We need the spacers that hold a machine housing's two end plates apart. The plates' inner faces must stand 198 mm from each other; that distance also sets the squeeze of the housing's gaskets, so all the spacers in a set have to match.

One M5 screw comes through each plate on the spacer's axis, through a 5.5 mm hole. The front screw reaches 9.5 mm into the spacer, the rear one 12 mm. Allow 3 kN of pull per screw. The housing's side wall is 7 mm from the axis. It's dry inside, -10 to 45 °C, and weight matters because the machine is carried. Four per machine, 800 a year.

The length is the only size that must be accurate, so I take 10 mm bright aluminium bar and leave its outside as drawn. A lathe faces it to 198 mm and taps both ends. The radius of 5 mm leaves 2 mm to the side wall.

Both ends get M5 threads 14 mm deep, with the core drilled to 15.6 mm. That takes the longer screw with 2 mm to spare, and the post can go in either way round.

At 3 kN the end face presses on the plate between the 5.5 mm hole and the 9.4 mm edge left by the 0.3 mm chamfer. That is about 46 mm², or 66 MPa, which 6061-T6 bears easily. Steel would weigh nearly three times as much and gain nothing here.

The part in CadQuery (millimetres):

```python
"""Corner post."""

import math
import cadquery as cq

FRONT_T = 10
DEPTH = 218
REAR_T = 6
LAND = 2
POST_D, POST_L, POST_THREAD = 10, DEPTH - FRONT_T - REAR_T - 2 * LAND, 14
PITCH = {3: 0.5, 4: 0.7, 5: 0.8, 6: 1, 8: 1.25}


def drilled_deep(d, thread):
    """How deep a blind thread's core hole is drilled."""
    return thread + 2 * PITCH[d]


def tapped(d, thread):
    """The room of a blind thread, down from z = 0, with its core hole and the drill's point."""
    core, deep = d - PITCH[d], drilled_deep(d, thread)
    point = core / 2 * math.tan(math.radians(20))
    return (
        cq.Workplane("XZ")
        .polyline([(0, 0), (d / 2, 0), (d / 2, -thread), (core / 2, -thread), (core / 2, -deep), (0, -deep - point)])
        .close()
        .revolve(360, (0, 0), (0, 1))
    )


def make_corner_post():
    thread = tapped(5, POST_THREAD)
    return (
        cq.Workplane("XY")
        .circle(POST_D / 2)
        .extrude(POST_L)
        .faces("<Z or >Z")
        .edges()
        .chamfer(0.3)
        .cut(thread.translate((0, 0, POST_L)))
        .cut(thread.rotate((0, 0, 0), (1, 0, 0), 180))
    )


result = make_corner_post()
```
